- Clamps a sliding depth stop on the side of a hand punch; loosened and tightened with bare fingers, without a tool.
- Thread: M3 x 0.5, tapped right through a zinc jaw 10 mm thick, with a 3.8 mm countersink at the mouth.
- Between screw and jaw lies a steel strip 0.8 mm thick and 6.5 mm wide, with a slot 3.2 mm wide. The strip slides 8 mm past the screw when loosened.
- The screw must not stick out at the jaw's far side.
- The fingers need room to turn it above the strip.
- Used often, in damp places too; it should not rust or seize. 100,000 a year.

Brass C360 suits this part: it doesn't rust, runs well in a greased zinc thread, and cuts fast enough for turning, knurling, threading and parting in one cycle on a bar lathe. The grease is needed: in the damp, bare brass makes the zinc beside it corrode, and the white crust can seize the screw. So the thread gets a film of water-resistant grease at assembly, and again whenever it turns dry.

The stem is 8 mm long below the collar. Less the strip, it reaches 7.2 mm into the jaw, so it stays inside the far face and still has about 6 mm of working thread, two diameters. A 0.4 mm chamfer helps it start.

The collar is 5.5 mm across, so it bears on the strip on both sides of the 3.2 mm slot. Its 2.2 mm height lifts the knob off the strip and gives the fingertips room.

The knob is 9.3 mm across, with 29 straight teeth 0.35 mm deep for grip. The parting blade leaves its top as a low dome, 1.3 mm high, with no sharp edge.

CAD program (FreeCAD, mm):

```python
"""Thumbscrew. The collar bears on z = 0."""

import math

import FreeCAD as App
import Part
from FreeCAD import Vector

THREAD_D = 3
THREAD_L = 8
THREAD_TIP = 0.4
COLLAR_D = 5.5
COLLAR_H = 2.2
KNOB_D, KNOB_RIM, KNOB_DOME = 9.3, 2, 1.3
TEETH, TOOTH_DEPTH = 29, 0.35  # straight knurl

r, top = THREAD_D / 2, COLLAR_H + KNOB_RIM
dome_r = ((KNOB_D / 2) ** 2 + KNOB_DOME**2) / (2 * KNOB_DOME)
half = math.asin(KNOB_D / 2 / dome_r) / 2
dome_mid = Vector(dome_r * math.sin(half), 0, top + KNOB_DOME - dome_r * (1 - math.cos(half)))

points = [
    Vector(x, 0, z)
    for x, z in [(0, top + KNOB_DOME), (0, -THREAD_L), (r - THREAD_TIP, -THREAD_L), (r, THREAD_TIP - THREAD_L), (r, 0),
                 (COLLAR_D / 2, 0), (COLLAR_D / 2, COLLAR_H), (KNOB_D / 2, COLLAR_H), (KNOB_D / 2, top)]
]
dome = Part.Arc(points[-1], dome_mid, points[0]).toShape()
profile = Part.Wire(Part.makePolygon(points).Edges + [dome])
screw = Part.Face(profile).revolve(Vector(0, 0, 0), Vector(0, 0, 1), 360)

tooth = Part.Face(Part.makePolygon([
    Vector(KNOB_D / 2 - TOOTH_DEPTH, 0, COLLAR_H),
    Vector(KNOB_D / 2, -TOOTH_DEPTH, COLLAR_H),
    Vector(KNOB_D / 2, TOOTH_DEPTH, COLLAR_H),
    Vector(KNOB_D / 2 - TOOTH_DEPTH, 0, COLLAR_H),
])).extrude(Vector(0, 0, KNOB_RIM + KNOB_DOME))
teeth = [
    tooth.rotated(Vector(0, 0, 0), Vector(0, 0, 1), 180 / TEETH + i * 360 / TEETH)
    for i in range(TEETH)
]

result = screw.cut(teeth).removeSplitter()
Part.show(result)
```
